Two 2.3 × 6 mm screws, 26.5 mm apart, hold a switch and its lead ends on the 2.5 mm wooden top plate of a toy, but they find too little wood there. This part lies against the plate's underside and gives them more. The screws reach 5.3 mm below the plate's top face, the last 1 mm being the point. Midway between them a gearbox lug, 5 mm along the line of the screws and 2.4 mm across it, rises to 0.6 mm below the plate; the gearbox itself starts 6.1 mm below. Side walls stand 9.4 mm to each side of that line. The toy is used indoors, and 20,000 of these are needed yearly.

The screws need more thread, so this is a second layer of wood. I use 2.5 mm plywood, laser-cut, which makes 5 mm with the plate. Each screw then has its full thread in wood for 4.3 mm in place of 2.5, and only 0.3 mm of the point shows below.

The strip stays 3.6 mm above the gearbox, but the lug rises into its thickness. A central slot of 5.6 × 3 mm lets it stand astride the lug with 0.3 mm all round.

At 33.5 mm long it leaves 2.6 mm of wood beyond each 1.8 mm pilot hole, so that the ends don't split. It is 9 mm wide, 4.9 mm clear of each wall, and leaves 3 mm of wood on each side of the slot. It needs no fixing of its own, but the two screws cut their thread in both layers and so don't draw them together: the strip must be held against the plate while they go in.

The model, in CadQuery:

```python
"""Yoke. Lies under the top plate, astride the gearbox's lug, and doubles the wood that the switch's screws cut into."""

import cadquery as cq

SCREW_PILOT = 1.8
PLY = 2.5  # basswood model-making plywood
PLATE_R = 4
SLOT_PLAY = 0.3
YOKE = (33.5, 9)
CASE_WALL = 1.2
LUG = (5, 5.5)  # on the nose, two walls thick
SWITCH_SCREW_PITCH = 26.5

yoke = (
    cq.Workplane("XY")
    .box(*YOKE, PLY, centered=(True, True, False))
    .edges("|Z")
    .fillet(PLATE_R)
    .faces(">Z")
    .workplane(origin=(0, 0, PLY))
    .rect(LUG[0] + 2 * SLOT_PLAY, 2 * CASE_WALL + 2 * SLOT_PLAY)
    .cutThruAll()
    .faces(">Z")
    .workplane(origin=(0, 0, PLY))
    .rarray(SWITCH_SCREW_PITCH, 1, 2, 1)
    .hole(SCREW_PILOT)
)

result = yoke
```
